Sixteen loose needle rollers, each 4 mm in diameter and 13.8 mm long, carry a racing engine's connecting rod on its crankpin. Design the part that keeps them apart and square.

The rollers run on a 23 mm pin, inside a hardened rod bore of 31 mm that is 17 mm wide. Two bronze thrust washers face each other across the bearing, 17.55 mm apart and centred on it.

The crank turns at 9,000 rpm. Because the rod swings as it goes round, the part is sped up and slowed every turn, so keep it light. It works in oil at up to 150 °C, and the fitter may use grease to hold the rollers during assembly. We need 3,000 a year.

I guide the cage in the rod's bore, because the roller centres lie on a 27 mm circle and a ring that lies mostly outside it leaves the widest bars. It is 30.8 mm outside and 26.4 inside, with 0.2 mm of play in the bore.

Windows of 4.15 x 14.1 mm give each roller 0.15 mm sideways and 0.3 mm endways. The bars are then 1.0 mm wide at the inside and 1.9 at the outside. Bars that thin need strength, hence tempered 42CrMo4, turned from tube. The cage slides on the bore at about 6 m/s, so it is silver-plated.

At 17 mm long it floats between the washers and keeps a 1.45 mm ring beyond each window. Sixteen is even, so the windows are drilled and broached in opposite pairs. Nothing retains the rollers before the rod is on; grease does that.

The part in FreeCAD (millimetres):

```python
"""Cage."""

import FreeCAD as App
import Part
from FreeCAD import Vector

EDGE = 0.4
ROLLERS = 16
ROLLER_D = 4
CAGE_OD, CAGE_ID, CAGE_W = 30.8, 26.4, 17  # guided in the rod's bore
WINDOW_W, WINDOW_L, WINDOW_R = 4.15, 14.1, 0.2  # the corners clear the sharpest needle end, R0.1

base = Vector(0, 0, -CAGE_W / 2)
cage = Part.makeCylinder(CAGE_OD / 2, CAGE_W, base).cut(
    Part.makeCylinder(CAGE_ID / 2, CAGE_W, base)
)
rims = [e for e in cage.Edges if isinstance(e.Curve, Part.Circle)]
cage = cage.makeChamfer(EDGE / 2, rims)

window = Part.makeBox(
    ROLLER_D + 1,
    WINDOW_W,
    WINDOW_L,
    Vector(CAGE_ID / 2 - 1, -WINDOW_W / 2, -WINDOW_L / 2),
)
corners = [e for e in window.Edges if abs(e.tangentAt(e.FirstParameter).x) > 0.9]
window = window.makeFillet(WINDOW_R, corners)

for k in range(ROLLERS):
    cage = cage.cut(window.rotated(Vector(0, 0, 0), Vector(0, 0, 1), k * 360 / ROLLERS))

result = cage
Part.show(result)
```
